The plastic front shroud of a cleaning robot carries a beacon and a stop button on top, and people slap that button. This piece holds the shroud's top up from the steel sensor mast below. Heights are from the floor and x is forward of the drive axle: the mast's flat top is at z 904 and 150 mm wide, and the shroud's underside is at z 1,000. Two M5 screws come down through the shroud at x 287, 41 mm either side of the centre, and end at z 993. An upright flange of the mast ends at x 262. The shroud's cables lie in loose loops above the middle of the mast, from x 320 forward, and can slip back. Allow 250 N downward at the screws and 100 N sideways. The place is dry, and 1,200 are built a year.

Cables need the middle free, so the stay is a bridge: a strip 22 mm wide and 3 mm thick, folded into a U with its legs down. It is 140 mm across and 96 mm high, which fills the gap from mast to shroud, and it keeps 14 mm from the mast's flange. S235 can be laser-cut, folded and welded to the mast, then coated with it.

The M5 threads are cut straight into the strip. Nobody can reach a loose nut under the shroud, and the screws pass right through.

Each screw presses 27.5 mm from a leg's centre. With the hole taken off, 125 N × 27.5 mm / 25.5 mm³ = 135 MPa, against 235 MPa yield. A sideways push of 100 N puts 50 N on each leg. The top is no stiffer than the legs and its corners turn a little, so a leg's foot takes about 0.6 of the moment: 50 × 96 × 0.6 / 33 = 87 MPa, also well below yield.

CAD program (build123d, mm):

```python
"""Shroud stay."""

import math
from build123d import *

SIDES = (-1, 1)  # right, left
UP = (0, 0, 1)


def spot(point, way):
    """Where a fastener's head bears, and the way it faces."""
    return Plane(point, z_dir=way).location


WALL = 6  # rotomoulded walls
NOTCH_Z = 1006  # floor of the beacon's notch
LIGHT = 3
MAST_TOP = 904
STAY_X, STAY_Y, STAY_W = 287, 70, 22  # ties the shroud's top to the mast
TOP_PANEL_Z = 1038
STOP_X = 405
STAY_SCREWS, TOP_SCREWS = ([spot((x, s * y, TOP_PANEL_Z), UP) for s in SIDES] for x, y in ((STAY_X, 41), (STOP_X, 33)))
seat = lambda spots, depth: [p * Pos(0, 0, -depth) for p in spots]


def shifted(points, by, closed=True):
    """Corners (x, y, radius) moved to the right of their way by a distance, their radii with them."""
    out = []
    for k, p in enumerate(points):
        here = Vector(p[:2])
        a = (here - Vector(points[k - 1][:2])).normalized() if closed or k else None
        b = (Vector(points[(k + 1) % len(points)][:2]) - here).normalized() if closed or k < len(points) - 1 else a
        a = b if a is None else a
        moved = here + Vector(a.Y + b.Y, -a.X - b.X) * (by / (1 + a.dot(b)))
        out.append((moved.X, moved.Y, max(p[2] + by * math.copysign(1, a.cross(b).Z), 0.5) if len(p) > 2 and p[2] else 0))
    return out


def outline(points, grow=0):
    """A face through corners (x, y) or (x, y, radius), facing +Z; grow moves its edge outward."""
    if sum(a[0] * b[1] - a[1] * b[0] for a, b in zip(points, [*points[1:], points[0]])) < 0:
        points = points[::-1]
    points, marks = shifted(points, grow), []
    for k, (x, y, r) in enumerate(points):
        here = Vector(x, y)
        a, b = ((Vector(points[j % len(points)][:2]) - here).normalized() for j in (k - 1, k + 1))
        half = math.radians(a.get_angle(b)) / 2
        marks.append((here + a * (r / math.tan(half)), here + (a + b).normalized() * (r / math.sin(half) - r), here + b * (r / math.tan(half))) if r else (here,))
    edges = []
    for mark, after in zip(marks, marks[1:] + marks[:1]):
        edges += [Edge.make_three_point_arc(*mark)] if len(mark) > 1 else []
        edges += [Edge.make_line(mark[-1], after[0])] if (mark[-1] - after[0]).length > 1e-6 else []
    return Face(Wire(edges))


def strip(path, t, start=0):
    """The section of a folded sheet that lies to the right of a path of corners (x, y, radius)."""
    return outline(shifted(path, start, False) + shifted(path, start + t, False)[::-1])


def drill(spots, d, depth=10, above=1):
    """Holes along each fastener, from above its head's seat to a depth below it."""
    return [p * Solid.make_cylinder(d / 2, depth + above, Plane.XY.offset(-depth)) for p in spots]


top = NOTCH_Z - WALL
with BuildPart() as stay:
    extrude(Plane.YZ.offset(STAY_X) * strip([(-STAY_Y, MAST_TOP), (-STAY_Y, top, 2 * LIGHT), (STAY_Y, top, 2 * LIGHT), (STAY_Y, MAST_TOP)], LIGHT), amount=STAY_W / 2, both=True)
    add(drill(seat(STAY_SCREWS, TOP_PANEL_Z - top), 5, LIGHT), mode=Mode.SUBTRACT)

result = stay.part
```
